A mains-voltage lead enters a servo motor through a box on top of its housing. Design the box. The origin is its centre on the housing's flat; y points rearward, and the lead leaves forward.

- Flat: 40 wide, free from y = -14 to 12.5. Height up to 20 mm.
- Housing: round inside, 55 bore, wall only 2.5 mm at the middle. Wires pass a slot 7 x 6 at (0, 6.5).
- Earth screw and ring lug at (7.4, 6.9), 4 mm high, with a loop of slack wire beside them, out to about x = -10 and up to 9 mm above the flat.
- A pin head, 2.8 wide and 1 high, at (0, -1).
- Lead: 6.3 thick, axis 6.7 above the flat, with a brass hexagon crimped on, 7.6 across flats and 4 long. Hold it against pull, push and twist.
- A rubber grommet seals the lead at the front wall.
- Gasket: 1 mm, to be squeezed to 0.8.
- Splashing coolant; flame-retardant. 20,000 a year.

Live wires call for an insulating, flame-retardant box, so it is injection-moulded in PBT-GF30 V0, 26 x 24 and 13 mm high, with 1.8 mm walls. It draws straight off its underside. The front opening is an arch, open below, so the box drops over a lead that is already connected.

Between the screw bosses a block has a pocket for the hexagon. The pocket's sides stop twist. Its end walls, 1.2 mm thick, have slots only 6.5 mm wide and stop pull and push.

The two M2.5 screws stand 9.75 mm off centre, where the round bore leaves about 4.3 mm of housing for thread. Their seats are 4.6 mm up, so an 8 mm screw reaches 3.4 mm in and stays short of the stator. A foot 4.8 mm across and 0.8 high round each screw stands on the housing. It takes the screw's force and sets the gasket's squeeze. The top slopes down at the back.

The part in build123d (millimetres):

```python
"""Power outlet."""

import math
from build123d import *

M2_5 = (2.5, 0.45, 2.05, 2.9)
MOULD_DRAFT = 1
RIB_DRAFT = 0.5
WALL = 1.8
GASKET_GAP = 0.8
POWER_FOOT_D = 4.8
POWER_W = 26
POWER_L = 24
POWER_H = 13
POWER_R = 2.5
POWER_SIDE_DRAFT, POWER_END_DRAFT = 8, 3
POWER_SLOPE = (4.5, 5)  # the back slopes from this y on the top to this z at the rear
POWER_SCREW_X, POWER_SCREW_Y, POWER_SEAT, POWER_NOTCH = 9.75, -1.5, 4.6, 5.6
POWER_LEAD_D = 6.3
POWER_LEAD_Z = 6.7
ARCH_W = 9.2
FERRULE_FLATS = 7.6
FERRULE_L = 4
FERRULE_Y = -2.8
ANCHOR_W, ANCHOR_RIB, ANCHOR_PLAY = 13.2, 1.2, 0.2  # the outlet's pocket holds the ferrule against pull, push and twist


def lean(height, angle):
    return height * math.tan(math.radians(angle))


POWER_SCREWS = [(side * POWER_SCREW_X, POWER_SCREW_Y) for side in (-1, 1)]


def power_room(wall):
    """The power outlet's outside, or with a wall the room inside it."""
    side, end = lean(POWER_H - GASKET_GAP, POWER_SIDE_DRAFT), lean(POWER_H - GASKET_GAP, POWER_END_DRAFT)
    top, back = Vector(0, POWER_SLOPE[0], POWER_H), Vector(0, POWER_L / 2, POWER_SLOPE[1])
    slope = Plane(top, z_dir=Vector(1, 0, 0).cross(back - top))
    with BuildPart() as room:
        for z, x, y in ((GASKET_GAP, 0, 0), (POWER_H - wall, side, end)):
            with BuildSketch(Plane.XY.offset(z)):
                RectangleRounded(POWER_W - 2 * (x + wall), POWER_L - 2 * (y + wall), POWER_R - wall)
        loft(ruled=True)
        split(bisect_by=slope.offset(-wall), keep=Keep.BOTTOM)
    return room.part


def arch(width, y):
    """The opening for the power lead: round above, and open to the underside."""
    foot = lean(POWER_LEAD_Z, MOULD_DRAFT)
    with BuildSketch(Plane.XZ.offset(-y)) as sketch:
        Polygon((-width / 2 - foot, GASKET_GAP), (width / 2 + foot, GASKET_GAP), (width / 2, POWER_LEAD_Z), (-width / 2, POWER_LEAD_Z), align=None)
        with Locations((0, POWER_LEAD_Z)):
            Circle(width / 2)
    return sketch.sketch


def screw_notches(width, z):
    with BuildSketch(Plane.XY.offset(z)) as sketch:
        with Locations(*[(x + math.copysign(POWER_NOTCH, x), y) for x, y in POWER_SCREWS]):
            SlotCenterToCenter(2 * POWER_NOTCH, width)
    return sketch.sketch


pocket = [size + ANCHOR_PLAY + 2 * lean(POWER_LEAD_Z, RIB_DRAFT) for size in (FERRULE_FLATS, FERRULE_L)]
with BuildPart() as room:
    add(power_room(WALL))
    fillet([e for e in room.edges() if e.center().Z > POWER_SLOPE[1] - WALL and abs(e.tangent_at(0.5).Z) < 0.9], 0.6)
    extrude(screw_notches(POWER_NOTCH + 2 * 1.3, GASKET_GAP), amount=POWER_H, taper=-MOULD_DRAFT, mode=Mode.SUBTRACT)
    with BuildSketch(Plane.XY.offset(GASKET_GAP)):  # a block between the screw bosses anchors the lead
        with Locations((0, FERRULE_Y)):
            Rectangle(ANCHOR_W, pocket[1] + 2 * ANCHOR_RIB)
    extrude(amount=POWER_H, taper=-RIB_DRAFT, mode=Mode.SUBTRACT)
with BuildPart() as outlet:
    add(power_room(0))
    fillet([e for e in outlet.edges() if e.center().Z > POWER_SLOPE[1] and abs(e.tangent_at(0.5).Z) < 0.9], 1)
    add(room.part, mode=Mode.SUBTRACT)
    extrude(screw_notches(POWER_NOTCH, POWER_SEAT), amount=POWER_H, taper=-MOULD_DRAFT, mode=Mode.SUBTRACT)
    extrude(arch(ARCH_W, -POWER_L / 2), amount=2 * WALL, dir=(0, 1, 0), mode=Mode.SUBTRACT)
    extrude(arch(POWER_LEAD_D + ANCHOR_PLAY, FERRULE_Y), amount=FERRULE_L, both=True, mode=Mode.SUBTRACT)
    with BuildSketch(Plane.XY.offset(GASKET_GAP)):  # the ferrule's pocket
        with Locations((0, FERRULE_Y)):
            Rectangle(*pocket)
    extrude(amount=POWER_H - WALL - GASKET_GAP, taper=RIB_DRAFT, mode=Mode.SUBTRACT)
    with Locations(*POWER_SCREWS):
        Cylinder(POWER_FOOT_D / 2, GASKET_GAP, align=(Align.CENTER, Align.CENTER, Align.MIN))
        Hole(M2_5[3] / 2)

result = outlet.part
```
